We need a dark trim band for the right rear flank of a toy robot's belly, 100,000 a year. Heights are from the floor, widths from the body's middle, depths from the seam between the front and back shells.

The belly shell behind it is curved: 43 mm half width and 25 mm depth at height 203, 49 and 26 at height 213. A blue band above stands 3 mm proud of that shell. Its lower edge passes height 211 at 36 mm out and 207 at 48.5 mm. Toward the middle, the battery housing's flank slants from 18 mm out at height 203 to 37 mm at 222. At the seam a matching front band begins. The shell's floor is at height 195.

The belly should look stepped, narrowing toward the waist. Children will pick at the band, and it must not come off or lose its colour.

The colour must last, so the band is moulded in dark ABS instead of being painted on the shell. It stands 1.6 mm proud, about half of the blue band's 3 mm, which gives the step toward the waist.

Its underside follows the belly's curve with a gap of 0.15 mm for cement, and its upper edge keeps the same distance from the blue band. It's 7 to 8 mm tall. The inner end slants at 45 degrees beside the battery housing, about 2 mm clear of it. The outer end stops 0.15 mm short of the seam, so the torso can still be opened.

One 3 mm peg, 34 mm out at height 206.5, goes through the shell. It places the band while the cement sets and resists a fingernail's pull afterwards. The gate laps the outer end and has to be trimmed flush, since that joint is narrow.

The model, in CadQuery:

```python
"""Lower right band."""

import math
import cadquery as cq

DRAFT = 1.0  # degrees
TRIM_GAP = 0.15  # behind bands, straps and inserts
SEAM_Y = 4  # torso and pelvis part here
BELLY = [(195, -37, 37, 24, 0.62, -0.02), (203, -43, 43, 25, 0.62, 0), (213, -49, 49, 26, 0.62, 0), (224, -54, 54, 26.5, 0.62, 0), (238, -56, 56, 27, 0.62, 0)]
TIERS = [(226, 213), (217, 205), (209, 198)]  # lower edges of trunk, blue band and grey band: in the middle, at the sides
BAND_RISE = 1.6
BACKPACK = [(203, 18), (222, 37)]  # height, half width at the seam
PEG_D = 3
BAND_PEG = (34, 206.5)


def slope(degrees):
    return math.tan(math.radians(degrees))


def inset(outline, by):
    """The counterclockwise outline moved inward all round."""
    corners = [cq.Vector(*p) for p in outline]
    moved = []
    for i, here in enumerate(corners):
        come = (here - corners[i - 1]).normalized()
        go = (corners[(i + 1) % len(corners)] - here).normalized()
        moved.append(here + cq.Vector(-come.y - go.y, come.x + go.x) * (by / (1 + come.dot(go))))
    return moved


def smoothed(rows, count):
    """Rows at even steps, on curves that pass through the given ones and never overshoot them."""
    steps = [math.hypot(b[0] - a[0], max(abs(q - p) for p, q in zip(a[1:4], b[1:4]))) for a, b in zip(rows, rows[1:])]
    rates = [[(q - p) / h for p, q in zip(a, b)] for a, b, h in zip(rows, rows[1:], steps)]
    slopes = [rates[0], *([2 * p * q / (p + q) if p * q > 0 else 0 for p, q in zip(a, b)] for a, b in zip(rates, rates[1:])), rates[-1]]
    out = []
    for i in range(count):
        s, k = i * sum(steps) / (count - 1), 0
        while k < len(steps) - 1 and s > steps[k]:
            s, k = s - steps[k], k + 1
        t, h = s / steps[k], steps[k]
        out.append([(1 + 2 * t) * (1 - t) ** 2 * a + t * (1 - t) ** 2 * h * p + t * t * (3 - 2 * t) * b + t * t * (t - 1) * h * q
                    for a, b, p, q in zip(rows[k], rows[k + 1], slopes[k], slopes[k + 1])])
    return out


def pad(outline, draw, true_at=0):
    """A prism that narrows toward the back; the outline holds at true_at behind the seam."""
    wires = []
    for w in (-3, 70):
        plane = cq.Workplane("XZ", origin=(0, SEAM_Y + w, 0))
        wires.append(draw(plane, inset(outline, (w - true_at) * slope(DRAFT))).val())
    return cq.Workplane(obj=cq.Solid.makeLoft(wires, True))


def straight(plane, p):
    return plane.polyline(p).close()


def curved(plane, p):
    """The outline of a tier, whose lower corners only steer a curve."""
    middle, right, left = (p[7] + p[0]) * 0.5, (p[0] + p[1]) * 0.5, (p[6] + p[7]) * 0.5
    return (
        plane.bezier([middle, p[0], right])
        .bezier([right, p[1], p[2]])
        .polyline([p[2], p[3], p[4], p[5]])
        .bezier([p[5], p[6], left])
        .bezier([left, p[7], middle])
        .wire()
    )


def hull(rows, grown):
    """A smooth half body through rows (v, u0, u1, depth, fullness, fall), made larger all round."""
    rows = smoothed(rows, 2 * len(rows) + 1)
    sections = []
    for k, (v, u0, u1, depth, full, fall) in enumerate(rows):
        a, b = rows[max(k - 1, 0)], rows[min(k + 1, len(rows) - 1)]
        steep = [min(math.hypot(1, (b[i] - a[i]) / (b[0] - a[0])), 3.2) for i in (1, 2, 3)]
        depth += grown * steep[2]
        rise = full * (depth + 1)
        lean = rise * slope(1.3 * DRAFT) * max(steep[:2])
        quarters = []
        for rim in (u0 - grown * steep[0], u1 + grown * steep[1]):
            points = [(rim, -1), (rim - math.copysign(lean, rim), rise - 1), (rim * full, depth), (0, depth)]
            quarters.append([cq.Vector(u, SEAM_Y + w, v - fall * w) for u, w in points])
        sections.append(cq.Wire.assembleEdges([
            cq.Edge.makeBezier(quarters[0]),
            cq.Edge.makeBezier(quarters[1][::-1]),
            cq.Edge.makeLine(quarters[1][0], quarters[0][0]),
        ]))
    return cq.Workplane(obj=cq.Solid.makeLoft(sections))


def tier(k, lift=0):
    """All that lies above the lower edge of the belly's tier k."""
    middle, flank = (z + lift for z in TIERS[k])
    half = [(22, middle), (50, flank), (72, flank - 1), (72, 300)]
    return pad(half + [(-x, z) for x, z in reversed(half)], curved)


def belly_band():
    strip = tier(2).cut(tier(1, -TRIM_GAP))
    before_seam = cq.Workplane("XZ", origin=(0, SEAM_Y + TRIM_GAP, 0)).rect(800, 800).extrude(100)
    outer = hull(BELLY, BAND_RISE).cut(before_seam).intersect(strip)

    # the side toward the backpack
    (z0, x0), (z1, x1) = [(z, x + 0.4) for z, x in BACKPACK]
    slant = (x1 - x0) / (z1 - z0)
    beside = [(x0 - 10 * slant + 1.2, z0 - 10), (80, z0 - 10), (80, z1 + 10), (x1 + 10 * slant + 1.2, z1 + 10)]
    outer = outer.intersect(pad(beside, straight, true_at=20))

    # what lies above the shell, with its peg
    under = hull(BELLY, TRIM_GAP)
    x, z = BAND_PEG
    line = cq.Edge.makeLine(cq.Vector(x, SEAM_Y, z), cq.Vector(x, SEAM_Y + 70, z))
    surface = max(vertex.Y for vertex in line.intersect(under.val()).Vertices())
    peg = cq.Workplane("XZ", origin=(x, surface - 3.2, z)).circle(PEG_D / 2).extrude(-70)
    return outer.cut(under.cut(peg))


result = belly_band().mirror("YZ")
```
